Could you do the pin for an oven door's hinge? Measure everything down from the top face of the upper fixed knuckle. The fixed knuckles are bored 10 mm and occupy 0 to 21.5 mm and 68 to 90 mm. Between them turns the door's knuckle, with two bronze bushes of 10.02 mm bore at 22 to 32 mm and 58 to 68 mm. The bushes' flanges carry the door's weight, so the pin only sees the sideways pull, 870 N at worst, shared by the two bushes. The door is opened several times a day, by hand, in a clean dry room where rust isn't welcome. The pin must not work its way out, yet a fitter should be able to draw it upward with simple tools. 900 a year.

Each bush puts 435 N on the pin about 16 mm from the middle of the nearest fixed knuckle. On a 9.96 mm shank that is 7,000 N mm over 97 mm³, some 72 MPa. Strength is easy; wear against bronze and rust decide the metal. I choose 17-4PH stainless bar, which is sold already aged, so it needs no hardening after turning.

The 9.96 mm diameter leaves 0.06 mm in the bushes and slides through the 10 mm knuckles. A 14 mm head, 3 mm high, hangs the pin from the top face. Below the lower knuckle an 8 mm groove, 1.1 mm wide, takes a standard retaining clip; it lies outside the loaded length, so it doesn't weaken the pin. With the clip off, the pin lifts out.

The shank is 95 mm long and ends in a 1 mm chamfer that finds the bores. It is slender, so it is turned against a tailstock.

CAD program (build123d, mm):

```python
"""Hinge pin. Hangs by its head from z = 0; the groove takes a DIN 6799 clip."""

from build123d import *

BREAK = 0.5  # chamfer on turned edges
LEAF_H = 90
HINGE_PIN_D = 10
HINGE_PIN_R, HINGE_PIN_L, PIN_HEAD_D, PIN_HEAD_H = HINGE_PIN_D / 2 - 0.02, LEAF_H + 5, 14, 3
CLIP_GROOVE_D, CLIP_GROOVE = 8, (-LEAF_H - 1.3, -LEAF_H - 0.2)  # DIN 6799
X, Y, Z = Vector(1, 0, 0), Vector(0, 1, 0), Vector(0, 0, 1)
CUT = Mode.SUBTRACT
ORIGIN = [(0, 0)]


def discs(d, places=ORIGIN):
    with BuildSketch() as shape:
        with Locations(*places):
            Circle(d / 2)
    return shape.sketch


def outline(points):
    """A polygon of (u, v), or (u, v, radius) where the corner is round."""
    area = sum(a[0] * b[1] - a[1] * b[0] for a, b in zip(points, [*points[1:], points[0]]))
    with BuildSketch() as shape:
        Polygon(*[p[:2] for p in (points if area > 0 else points[::-1])], align=None)
        for u, v, radius in (p for p in points if len(p) == 3):
            fillet(shape.vertices().sort_by_distance((u, v, 0))[0], radius)
    return shape.sketch


def across(axis, level):
    """The sketch plane across an axis: (y, z) across x, (x, z) across y, (x, y) across z."""
    return {"x": Plane.YZ.offset(level), "y": Plane.XZ.offset(-level), "z": Plane.XY.offset(level)}[axis]


def prism(sketch, axis, span, mode=Mode.ADD):
    extrude(across(axis, min(span)) * sketch, max(span) - min(span), dir={"x": X, "y": Y, "z": Z}[axis], mode=mode)


def turned(profile, mode=Mode.ADD):
    """Revolves a profile of (radius, z) about z."""
    revolve(Plane.XZ * outline(profile), Axis.Z, mode=mode)


HINGE_PIN_SHANK = [(HINGE_PIN_R - 1, -HINGE_PIN_L), (HINGE_PIN_R, 1 - HINGE_PIN_L), (HINGE_PIN_R, 0), (PIN_HEAD_D / 2, 0)]

with BuildPart() as part:
    turned([(0, -HINGE_PIN_L), *HINGE_PIN_SHANK, (PIN_HEAD_D / 2, PIN_HEAD_H - BREAK), (PIN_HEAD_D / 2 - BREAK, PIN_HEAD_H), (0, PIN_HEAD_H)])
    prism(discs(HINGE_PIN_D) - discs(CLIP_GROOVE_D), "z", CLIP_GROOVE, CUT)

result = part.part
```
